This frame hangs from a hay carrier's swivel and holds its sheaves and latch. From the swivel's axis, x runs along the rope and y across; z runs down from the wheel flange tops.

- Carriage: groove 146 mm across, z 139 to 147, then a 134 mm bore to z 154. Full turn. Its ears sweep a 106 mm radius down to z 154.
- Sheaves: x ±122, z 221; 105 mm across, 29 mm wide, on 30.95 mm sleeves with M10 x 70 bolts.
- Dogs: 63.5 mm barrels along x at y ±54, z 226. Pins of 11.7 mm have 7.9 mm tails. The dogs' arms reach up to z 149, with inner faces 14 mm inboard of the pins, and must stop 32 degrees open.
- Lock: 72 mm plug on the axis; its 80 mm brim must stop at z 145.
- Fork pulley: a 30 mm head rises on the axis and needs centring along x.

Load 4.3 kN; 19 mm rope, tied at either end, pulling up to 2.26 kN. 5,000 a year.

So many interfaces in one hollow body call for a casting, and the shock loads for ductile iron. It is sand-cast round one core, then milled and drilled.

The rim is 145 mm across and 7 mm thick, which leaves 0.5 mm above and below in the groove. A 73 mm bore guides the plug, and an 84 mm recess stops the brim at z 145.

Below, a flared mouth with 5.5 mm walls carries four knuckles, 66 mm apart in pairs. Their pin holes are stepped from 11.8 to 8 mm to suit the pins. Across the mouth lies a stirrup: 36 mm wide inside, flaring to 80 mm, it centres the pulley's head, and the ends of its floor stop the open dogs.

Each fork has 6 mm cheeks 35 mm apart, with hub faces milled to 31 mm so that the bolt clamps the sleeve. A horn over each fork keeps the rope in and takes the knot. Both horns stay outside the ears' sweep.

The part in CadQuery (millimetres):

```python
"""Rope frame."""

import cadquery as cq
from math import atan2, copysign, cos, radians, sin, tan

DRAFT, STOCK, EDGE_R = 2, 2, 2  # foundry draft in degrees; metal left on faces that are machined; cast edges
DOG_BORE = 12
PIN_TAIL_HOLE = 8
DRILL_POINT = 118
PIN_HOLE = DOG_BORE - 0.2
BOLT_L = 70
BOLT_HOLE = 10.5
BOLT_SEAT = 29  # from the middle plane to the faces under head and washer
NECK_D, NECK_TOP, SHOULDER_TOP = 132, 156, 162
COLLAR_D = 160
COLLAR_Z = 128
RIM_D = 145
RIM_Z = 139.5
RIM_T = 7
DECK_TOP = 150
PLUG_BORE = 73
RECESS_D = 84
RIB_W = 7
SEAT_Z = 130
SHEAVE_X, SHEAVE_Z, HUB_D, SILL_Z = 122, 221, 35, 171.5
FORK_Y, CHEEK_T, HUB_IN, WALL = 17.5, 6, 15.5, 5.5
MOUTH, MOUTH_R = [(146, 126, 83), (185, 132, 84), (210, 138, 87), (230, 145, 93), (255, 151, 108)], 33  # z, length, width
LIP_L, LIP_W, LIP_R, LIP_Z, LIP_DIP, LIP_T = 152, 114, 39, 251, 10, 8
ARCH_R = ((LIP_L / 2 + 4) ** 2 + LIP_DIP ** 2) / (2 * LIP_DIP)
CHEEK = [(54, 165.5, 3), (142, 165.5, 2.5), (134, 177, 16), (134, 213, 4), (130, 228, 4), (130, 247, 7), (101, 255, 10), (90, 265, 3), (68, 240, 3), (54, 240, 3)]
CHEEK_WINDOWS = [[(107, 229, 3), (107, 236, 4), (90, 246, 12), (79, 244, 5), (74.5, 229, 2)], [(62, 180, 2), (115, 180, 3), (115, 205, 4), (107, 213, 4), (66, 213, 2)]]
SHEAVE_SLOT = [(0, 163, 0), (67, 163, 0), (82, 256, 0), (0, 256, 0)]
HORN = [(98, 4, 2.5), (114, -6, 12), (124, -24, 4), (141, -23, 3), (143, -14, 3), (165, -17, 2.5), (138, 4, 2.5)]  # in the horn's sloping plane
HORN_TOP, HORN_SLOPE = 167, 28
HORN_X, HORN_Z, HORN_D, HORN_Y, HORN_STUD_D = 133, 147, 23, 14.5, 9
HORN_FLOOR = (150, 152, 24, 7, 3)  # x, z, length, height, radius
HORN_RIB = [(131.5, 18, 212, 9), (131.5, 18, 196, 10.5), (133, 18, 181, 12), (140, 17, 169, 14), (149, 13.5, 160, 13), (157.5, 9, 152.5, 7)]  # x, depth, z, height
LIP_RIB = [(66, 18, 238, 27), (74, 18, 245, 20), (82, 18, 253, 13), (89.5, 18, 261, 6.5)]
PIVOT_Y, PIVOT_Z, KNUCKLE_IN, KNUCKLE_OUT = 54, 226, 33, 40
KNUCKLE = [(19, -27, 0), (-14, -10, 14), (-14, 13, 11), (14, 21, 0)]  # about the dog's pin
PIN_GRIP, PIN_SEAT = KNUCKLE_OUT + 0.3, KNUCKLE_IN + 1  # the pin's shoulder sits in the drill's point, inside the far knuckle
THROAT_X, THROAT_Z, THROAT_T, FLARE_Z, FLARE = 18, 192, 6, 221, 22
BRIM_T = 4
STROKE = 11
RECESS_TOP = SEAT_Z + BRIM_T + STROKE
PEG_TOP = 16
TAIL_IN = 14
SWING = 32
DOG_WINDOW = [(0, 30, 0), (KNUCKLE_IN + 1, 30, 0), (KNUCKLE_IN + 1, -17, 3), (21.5, -27, 14), (20.5, -65, 10), (13.5, -72, 3), (13.5, -79.5, 2), (0, -79.5, 0)]


def mirrored(corners):
    """The whole outline of a half that starts and ends on its middle line."""
    return [(-x, y, r) for x, y, r in corners[1:-1]] + corners[-2:0:-1]


def outline(sheet, corners, inset=0):
    """A closed wire through corners (x, y, radius) on a workplane; an inset shrinks an anticlockwise one."""
    points = [cq.Vector(x, y) for x, y, _ in corners]
    bends = []
    for k, corner in enumerate(points):
        before = (corner - points[k - 1]).normalized()
        after = (points[(k + 1) % len(points)] - corner).normalized()
        turn = atan2(before.cross(after).z, before.dot(after))
        radius = corners[k][2]
        if radius:
            radius -= inset * copysign(1, turn)
        tip = corner + (after - before) * (inset / sin(turn))
        reach = radius * tan(abs(turn) / 2)
        middle = tip + (after - before).normalized() * (radius / cos(turn / 2) - radius)
        bends.append((radius, tip - before * reach, middle, tip + after * reach))
    path = sheet.moveTo(bends[-1][3].x, bends[-1][3].y)
    for radius, start, middle, end in bends:
        path = path.lineTo(start.x, start.y)
        if radius:
            path = path.threePointArc((middle.x, middle.y), (end.x, end.y))
    return path.close()


def oblong(x, y, w, h, r):
    """The corners of a rounded rectangle."""
    return [(x - w / 2, y - h / 2, r), (x + w / 2, y - h / 2, r), (x + w / 2, y + h / 2, r), (x - w / 2, y + h / 2, r)]


def drafted(corners, height, draft=DRAFT):
    """A block on the XY plane with drafted sides."""
    foot = outline(cq.Workplane("XY"), corners)
    top = outline(cq.Workplane("XY", origin=(0, 0, height)), corners, height * tan(radians(draft)))
    return cq.Workplane(obj=cq.Solid.makeLoft([foot.val(), top.val()], True))


def pad(corners, height, edge=EDGE_R, plane=cq.Plane.XZ(), windows=()):
    """A cast pad with drafted sides and a rounded top edge, on the plane's front."""
    raised = drafted(corners, height)
    for window in windows:
        raised = raised.cut(drafted(window, height, -DRAFT))
    if edge:
        raised = raised.faces(">Z").edges().fillet(edge)
    return cq.Workplane(obj=raised.val().moved(cq.Location(plane)))


def boss(x, z, d, start, height, edge=EDGE_R):
    """A round cast pad that rises outwards from the depth start, or with a negative height inwards."""
    top_r = d / 2 - abs(height) * tan(radians(DRAFT))
    raised = cq.Workplane(obj=cq.Solid.makeCone(
        d / 2, top_r, abs(height), cq.Vector(x, -start, z), cq.Vector(0, -copysign(1, height), 0)))
    return raised.faces("<Y").edges().fillet(edge) if edge else raised


def rib(stations, foot=0):
    """A round-topped rib through stations (x, depth, z, height); its foot flares into the web."""
    half = RIB_W / 2
    flank = [(0, half + foot, 0), (2, half - 0.5, 2.5)] if foot else [(0, half, 0)]
    sections = []
    for k, (x, depth, z, height) in enumerate(stations):
        before, after = stations[max(k - 1, 0)], stations[min(k + 1, len(stations) - 1)]
        plane = cq.Plane(origin=(x, -depth, z), xDir=(0, -1, 0), normal=(after[0] - before[0], 0, after[2] - before[2]))
        corners = [(h, -w, r) for h, w, r in flank] + [(height, -2.3, EDGE_R), (height, 2.3, EDGE_R)] + flank[::-1]
        sections.append(outline(cq.Workplane(plane), corners).val())
    return cq.Workplane(obj=cq.Solid.makeLoft(sections))


def mouth(wall=0):
    """The flared mouth, or with a wall the room inside it."""
    sections = []
    for z, length, width in MOUTH:
        sheet = cq.Workplane("XY", origin=(0, 0, max(z, DECK_TOP) if wall else z))
        sections.append(outline(sheet, oblong(0, 0, length - 2 * wall, width - 2 * wall, MOUTH_R - wall)).val())
    funnel = cq.Workplane(obj=cq.Solid.makeLoft(sections))
    if wall:
        funnel = funnel.faces("<Z").edges().fillet(3)
    return funnel


def lip_arch(top, draft):
    """The space under an arch across the lip, which widens outwards by the draft."""
    depth = LIP_W / 2 + 1
    return cq.Workplane(obj=cq.Solid.makeCone(
        ARCH_R, ARCH_R + depth * tan(radians(draft)), depth, cq.Vector(0, 0, top - ARCH_R), cq.Vector(0, -1, 0)))


def rope_frame_outside():
    """The rope frame before its core hollows it."""
    inner, face, slope = cq.Plane.XZ(origin=(0, -FORK_Y, 0)), FORK_Y + CHEEK_T - 0.5, radians(HORN_SLOPE)
    horn_plane = cq.Plane(origin=(0, -FORK_Y, HORN_TOP), xDir=(1, 0, 0), normal=(0, -cos(slope), -sin(slope)))
    # one cheek of a fork, with its hub, ribs and half of the rope horn
    fork = pad(CHEEK, CHEEK_T, EDGE_R, inner, CHEEK_WINDOWS)
    for part in [
        boss(SHEAVE_X, SHEAVE_Z, HUB_D, FORK_Y, BOLT_SEAT - FORK_Y + STOCK, 5),
        boss(SHEAVE_X, SHEAVE_Z, HUB_D, FORK_Y, HUB_IN - FORK_Y - STOCK, 0),
        pad(HORN, CHEEK_T, EDGE_R, horn_plane),
        boss(HORN_X, HORN_Z, HORN_D, 0, HORN_Y, 3),
        boss(HORN_X, HORN_Z - 1, HORN_STUD_D, 0, HORN_Y + 2.5),
        pad(oblong(*HORN_FLOOR), HORN_Y + 1),
        rib([(46, face, SILL_Z, 9.5), (136, face, SILL_Z, 7)], foot=1.5),
        rib([(52, face, SHEAVE_Z, 9.5), (SHEAVE_X - 10, face, SHEAVE_Z, 5)], foot=1.5),
        rib(HORN_RIB),
        rib(LIP_RIB),
    ]:
        fork = fork.union(part)

    knuckle = (
        pad(oblong((KNUCKLE_IN + KNUCKLE_OUT) / 2, 0, KNUCKLE_OUT - KNUCKLE_IN + 1.4, 64, 2), 36, 0, cq.Plane.XZ(origin=(0, 20, 0)))
        .intersect(outline(cq.Workplane("YZ"), KNUCKLE).extrude(2 * KNUCKLE_OUT))
        .edges("not |X").filter(lambda edge: edge.Center().y < 10).fillet(1.5)
        .translate((0, -PIVOT_Y, PIVOT_Z))
    )

    lip = (
        outline(cq.Workplane("XY", origin=(0, 0, PIVOT_Z)), oblong(0, 0, LIP_L, LIP_W, LIP_R))
        .extrude(LIP_W)
        .intersect(lip_arch(LIP_Z + 2, -DRAFT))
        .cut(lip_arch(LIP_Z - LIP_T, DRAFT))
        .edges("not |Z").filter(lambda edge: edge.Center().y < -1).fillet(EDGE_R)
    )

    rim, neck = RIM_D / 2 + STOCK, NECK_D / 2 + STOCK
    under_lip = cq.Workplane("XZ", origin=(0, 0, LIP_Z - 3 - ARCH_R)).circle(ARCH_R).extrude(LIP_W, both=True)
    swivel = (
        cq.Workplane("XZ")
        .polyline([(0, RIM_Z - STOCK), (rim, RIM_Z - STOCK), (rim, RIM_Z + RIM_T + STOCK), (neck, RIM_Z + RIM_T + STOCK + 1), (neck, NECK_TOP - 0.5),
                   (PLUG_BORE / 2, SHOULDER_TOP), (0, SHOULDER_TOP)])
        .close()
        .revolve(360, (0, 0, 0), (0, 1, 0))
    )
    quarter = fork.union(knuckle)
    half = lip.union(quarter).union(quarter.mirror("YZ"))
    return mouth().intersect(under_lip).union(swivel).union(half.mirror("XZ", union=True))


def throat():
    """A stirrup that flares along the track, and narrows across it to the floor on which the open dogs' tails land."""
    swing, floor, lean = radians(SWING), THROAT_Z - THROAT_T, THROAT_T * sin(radians(45))

    def tail(z):
        return PIVOT_Y - (TAIL_IN + (PIVOT_Z - z) * sin(swing)) / cos(swing)

    along = [(0, THROAT_Z, 0), (THROAT_X, THROAT_Z, 3), (THROAT_X, FLARE_Z, 8), (THROAT_X + FLARE, FLARE_Z + FLARE, 2.5),
             (THROAT_X + FLARE + lean, FLARE_Z + FLARE - lean, 2.5), (THROAT_X + THROAT_T, FLARE_Z + THROAT_T - 2 * lean, 3),
             (THROAT_X + THROAT_T, floor, 8), (0, floor, 0)]
    across = [(0, floor - 1, 0), (tail(floor - 1), floor - 1, 0), (tail(THROAT_Z), THROAT_Z, 0), (tail(FLARE_Z) - 5, FLARE_Z, 8),
              (PIVOT_Y, PIVOT_Z + 5, 0), (PIVOT_Y, LIP_Z, 0), (0, LIP_Z, 0)]
    stirrup = outline(cq.Workplane("XZ"), mirrored(along)).extrude(LIP_W, both=True)
    return stirrup.intersect(outline(cq.Workplane("YZ"), mirrored(across)).extrude(LIP_L, both=True))


def rope_frame_room():
    """What the core keeps open: the mouth round its throat, the sheave slots and the dogs' windows."""
    bridge = (
        cq.Workplane("YZ")
        .polyline([(-25, PEG_TOP + 0.5), (3, PEG_TOP + 1.5), (25, 40), (-25, 40)])  # the lip bridges the window, clear of the open hook
        .close()
        .extrude(KNUCKLE_OUT, both=True)
    )
    window = (
        pad(mirrored(DOG_WINDOW), 42, 0, cq.Plane.XZ(origin=(0, 22, 0)))
        .cut(bridge)
        .translate((0, -PIVOT_Y, PIVOT_Z))
    )
    bore = cq.Workplane("XY", origin=(0, 0, RIM_Z)).circle(PLUG_BORE / 2 - STOCK).extrude(DECK_TOP - RIM_Z + 1, both=True)
    slot = outline(cq.Workplane("XZ"), mirrored(SHEAVE_SLOT)).extrude(FORK_Y, both=True)
    return (
        mouth(WALL)
        .union(bore)
        .union(slot)
        .cut(throat())
        .union(window)
        .union(window.rotate((0, 0, 0), (0, 0, 1), 180))
    )


def pin_shank(d, tail_d, head, tip):
    """A dog pin's shank, or its hole: the journal, a shoulder shaped like a drill's point, and the tail."""
    def shoulder(across):
        return (-PIN_SEAT - (PIN_HOLE - across) / 2 / tan(radians(DRILL_POINT / 2)), across / 2)

    return (
        cq.Workplane("XZ", origin=(0, -PIVOT_Y, PIVOT_Z))
        .polyline([(head, 0), (head, d / 2), shoulder(d), shoulder(tail_d), (-tip, tail_d / 2), (-tip, 0)])
        .close()
        .revolve(360, (0, 0, 0), (1, 0, 0))
    )


# swivel rim and neck, the recess that ends the lock's drop, and the lock's bore
cuts = (
    cq.Workplane("XZ")
    .polyline([(0, COLLAR_Z), (COLLAR_D / 2, COLLAR_Z), (COLLAR_D / 2, NECK_TOP + 1), (NECK_D / 2, NECK_TOP + 1), (NECK_D / 2, RIM_Z + RIM_T), (RIM_D / 2, RIM_Z + RIM_T),
               (RIM_D / 2, RIM_Z), (RECESS_D / 2, RIM_Z), (RECESS_D / 2, RECESS_TOP), (PLUG_BORE / 2, RECESS_TOP), (PLUG_BORE / 2, SHOULDER_TOP), (0, SHOULDER_TOP)])
    .close()
    .revolve(360, (0, 0, 0), (0, 1, 0))
)
# hub faces and bolt holes
hubs = [(-SHEAVE_X, SHEAVE_Z), (SHEAVE_X, SHEAVE_Z)]
cuts = cuts.union(cq.Workplane("XZ").pushPoints(hubs).circle(HUB_D / 2 + 1).extrude(HUB_IN, both=True))
cuts = cuts.union(cq.Workplane("XZ").pushPoints(hubs).circle(BOLT_HOLE / 2).extrude(BOLT_L / 2, both=True))
for y in (BOLT_SEAT + STOCK, -BOLT_SEAT - STOCK):
    cuts = cuts.union(cq.Workplane("XZ", origin=(0, y, 0)).pushPoints(hubs).circle(HUB_D / 2).extrude(STOCK, both=True))
# stepped holes for the dog pins
pin_hole = pin_shank(PIN_HOLE, PIN_TAIL_HOLE, PIN_GRIP + 1, PIN_GRIP + 1)
cuts = cuts.union(pin_hole).union(pin_hole.rotate((0, 0, 0), (0, 0, 1), 180))

result = rope_frame_outside().cut(rope_frame_room()).cut(cuts)
```
